This is the left half of the cabin skin of a two-seat multicopter. It keeps out wind and holds the window, windscreen and tail cowls in place. Seats and wheels hang on a frame inside, so their loads don't reach it.

Datum: x = 0 under the rotor centre, nose at minus x, z up from the ground. The lines drawing gives the outer surface and neighbours' outlines. A bulkhead at x 314 to 320 and three floor ribs are bonded inside.

- Side window: x -1400 to 295, with a 46 mm rim bonded outside, flush with the window's outline.
- Nose lens: ahead of x -1690, z 490 to 569.
- Strips 50 mm either side of the middle join both halves.
- Removable cowls: from x 300 below and x 425 to 477 above, on M4 screws at (x, z) 492, 1300; 492, 1160; 498, 1020; 492, 955; 436, 820; 345, 630.
- Air intake: corners at 352, 1010; 338, 810; 437, 1010.

Ten a year.

A whole cabin skin would lock onto its mould, because the sections close in above and below the widest line. Half a skin draws off sideways. I form it from ABS sheet, 6 mm thick, then trim it on a router and drill it. Half a skin has about 1.4 times the area of its side view, so the wall comes out at 6 / 1.4 = 4.3 mm on average, close to the 4.5 mm drawn. One simple mould is enough for ten a year. Laminate would be lighter but needs skilled lay-up.

The edges run under the neighbours to give them a seat. Around the window the shell reaches 14 mm inside the outline, and the 46 mm rim covers that lap and goes on over the pane. The laps are 15 mm under the windscreen, 12 mm under the lens's lower and rear edges and at least 40 mm under the cowls, where the screws need room. Ahead of x -1702 the shell is cut away behind the 1 mm seam between lens and windscreen, and an open seam would let wind in. So once both are bonded on, I fill it from outside with neutral-cure silicone, which doesn't attack acrylic. The silicone must be cut before either comes off. At the middle the shell stops 32 mm short, so each joining strip has 18 mm to bond to.

The six screw holes are 4.5 mm. Forming thins the sheet where it stretches most, so the first shell must be measured there.

The model, in CadQuery:

```python
"""Left shell."""

import math
import cadquery as cq

CLEAR = {3: 3.4, 4: 4.5, 5: 5.5, 6: 6.6, 8: 8.5, 10: 10.5}  # clearance holes for screws


def polar(radius, angle):
    return radius * math.cos(math.radians(angle)), radius * math.sin(math.radians(angle))


SKIN = [(-1880, 0, 552, 552, 552), (-1850, 62, 495, 638, 552), (-1700, 162, 414, 824, 554), (-1400, 276, 342, 1064, 592), (-900, 370, 297, 1306, 735),
        (-450, 402, 308, 1420, 835), (0, 405, 374, 1444, 895), (450, 368, 470, 1408, 935), (800, 284, 622, 1318, 975), (1165, 145, 868, 1188, 1028)]
NOSE_X = SKIN[0][0]
FULLNESS = 0.03  # how far the sections stand outside an ellipse at their shoulders
SHELL_WALL = 4.5
SHELL_Y = 32
DOOR = [(-1450, 535, 52), (-950, 482, 3200), (-400, 510, 2200), (190, 672, 130), (300, 1000, 1000), (288, 1378, 130), (-130, 1340, 2400), (-700, 1175, 1900), (-1180, 850, 1200)]
DOOR_LAP = 14
SCREEN_Z, SCREEN_END, SCREEN_LEAN, SCREEN_LAP = 570, (150, 1400), 25, 15
SCREEN = [(-2000, SCREEN_Z), (-1500, SCREEN_Z, 170), (-1290, 830, 900), (-760, 1215, 1900), (-150, 1385, 2200), (*SCREEN_END, 30),
          tuple(a + b for a, b in zip(SCREEN_END, polar(200, 90 + SCREEN_LEAN))), (-2000, 1600)]
LENS_X, LENS_Z, LENS_LAP = -1690, (490, SCREEN_Z - 1), 12
COWL_X = 300
COWL_LAP = 40
SEAM_AT = (477, 985)
COWL = [(COWL_X, 200), (1400, 200), (1400, 1600), (SEAM_AT[0], 1600), (SEAM_AT[0], 940, 300), (350, 700, 300), (COWL_X, 570, 100)]
INTAKE = [(352, 1010, 14), (338, 810, 14), (437, 1010, 14)]
TOP_SCREWS, SIDE_SCREWS = [(492, 1300), (492, 1160), (498, 1020)], [(492, 955), (436, 820), (345, 630)]


def side_view():
    """The plane of the side view, where the left shell starts."""
    return cq.Workplane("XZ", origin=(0, -SHELL_Y, 0))


def outline(corners, grow=0):
    """A side view through corners (u, v) or (u, v, radius), listed anticlockwise, grown all round and drawn out across the shell."""
    points, arcs = [cq.Vector(c[0], c[1]) for c in corners], []
    for k, corner in enumerate(corners):
        come, go = (points[k] - points[k - 1]).normalized(), (points[(k + 1) % len(points)] - points[k]).normalized()
        turn = math.atan2(come.cross(go).z, come.dot(go))
        out = cq.Vector(come.y + go.y, -come.x - go.x).normalized()
        tip = points[k] + out * (grow / math.cos(turn / 2))
        radius = max(corner[2] + grow * math.copysign(1, turn), 0) if any(corner[2:]) else 0
        leg, sag = radius * abs(math.tan(turn / 2)), math.copysign(radius / math.cos(turn / 2) - radius, turn)
        arcs.append([(p.x, p.y) for p in (tip - come * leg, tip - out * sag, tip + go * leg)])
    at = arcs[-1][2]
    view = side_view().moveTo(*at)
    for start, middle, end in arcs:
        if math.dist(at, start) > 1e-6:
            view = view.lineTo(*start)
        if math.dist(start, end) > 1e-6:
            view = view.threePointArc(middle, end)
        at = end
    return view.close().extrude(500 - SHELL_Y)


def fair(knots, values):
    """A natural cubic spline through the values."""
    n, h = len(knots), [b - a for a, b in zip(knots, knots[1:])]
    bend = [0.0] * n
    for _ in range(60):
        for i in range(1, n - 1):
            turn = (values[i + 1] - values[i]) / h[i] - (values[i] - values[i - 1]) / h[i - 1]
            bend[i] = (6 * turn - h[i - 1] * bend[i - 1] - h[i] * bend[i + 1]) / (2 * (h[i - 1] + h[i]))

    def curve(s):
        i = min(max(sum(knot <= s for knot in knots) - 1, 0), n - 2)
        b = (s - knots[i]) / h[i]
        a = 1 - b
        return a * values[i] + b * values[i + 1] + ((a ** 3 - a) * bend[i] + (b ** 3 - b) * bend[i + 1]) * h[i] ** 2 / 6
    return curve


SKIN_LINES = [fair([math.sqrt(row[0] - NOSE_X) for row in SKIN], [row[k] for row in SKIN]) for k in range(1, 5)]


def skin(s, t):
    """A point of the skin. s: the root of the distance from the nose; t: radians from the keel toward the right side."""
    half, keel, crown, waist = (line(s) for line in SKIN_LINES)
    full, rise, middle = 1 + FULLNESS * math.sin(2 * t) ** 2, -math.cos(t), (crown + keel) / 2
    return cq.Vector(NOSE_X + s * s, half * full * math.sin(t), middle + (crown - middle) * full * rise + (waist - middle) * (1 - rise * rise))


def under(x, t, depth):
    """The point at station x that lies depth under the skin, and the outward normal there."""
    s = math.sqrt(max(x - NOSE_X - depth, 0.1))
    for _ in range(7):
        out = (skin(s, t + 0.001) - skin(s, t - 0.001)).cross(skin(s + 0.01, t) - skin(s - 0.01, t)).normalized()
        point = skin(s, t) - out * depth
        s += (x - point.x) / (2 * s)
    return cq.Vector(x, point.y, point.z), out


def seat_on(x, z, side):
    """The place where the skin passes x, z on one side; its z points outward."""
    low, high, s = 0, math.pi, math.sqrt(x - NOSE_X)
    for _ in range(24):
        low, high = ((low + high) / 2, high) if skin(s, (low + high) / 2).z < z else (low, (low + high) / 2)
    point, out = under(x, side * low, 0)
    return cq.Plane(origin=point, xDir=cq.Vector(1, 0, 0) - out * out.x, normal=out)


def stations(depth):
    """Where the skin is lofted through: closer together toward the nose."""
    return [NOSE_X + depth + (0.5 + 1.2 * i) ** 2 for i in range(48)]


def ring_at(x, depth, side):
    """The section of the skin at x. It starts away from the side that is wanted."""
    points = [under(x, math.pi * (k / 16 - side / 2), depth)[0] for k in range(32)]
    return cq.Wire.assembleEdges([cq.Edge.makeSpline(points, periodic=True, parameters=[float(k) for k in range(33)])])


def hull(depth, side):
    """The solid whose face lies depth under the skin."""
    return cq.Workplane(obj=cq.Solid.makeLoft([ring_at(x, depth, side) for x in stations(depth)]))


def shell_room():
    """The shell's side view, drawn out across the left side of the cabin."""
    lens_x, lens_z = LENS_X - LENS_LAP, LENS_Z[0] + LENS_LAP
    # no shell backs the seam between lens and windscreen here; silicone fills it
    lens_seam = [(lens_x - 400, lens_z, 14), (lens_x, lens_z, 14), (lens_x, lens_z + 160, 14), (lens_x - 400, lens_z + 160, 14)]
    room = (
        side_view().center(-660, 870).rect(2500, 1250).extrude(500 - SHELL_Y)
        .cut(outline(DOOR, -DOOR_LAP))
        .cut(outline(SCREEN, -SCREEN_LAP))
        .cut(outline(COWL, -COWL_LAP))
        .cut(outline(INTAKE))
        .cut(outline(lens_seam))
    )
    return cq.Workplane(obj=max(room.solids().vals(), key=lambda solid: solid.Volume()))


side = -1

shell = hull(0, side).intersect(shell_room()).cut(hull(SHELL_WALL, side))
for x, z in TOP_SCREWS + SIDE_SCREWS:
    shell = shell.cut(cq.Workplane(seat_on(x, z, side)).workplane(offset=10).circle(CLEAR[4] / 2).extrude(-25))

result = shell
```
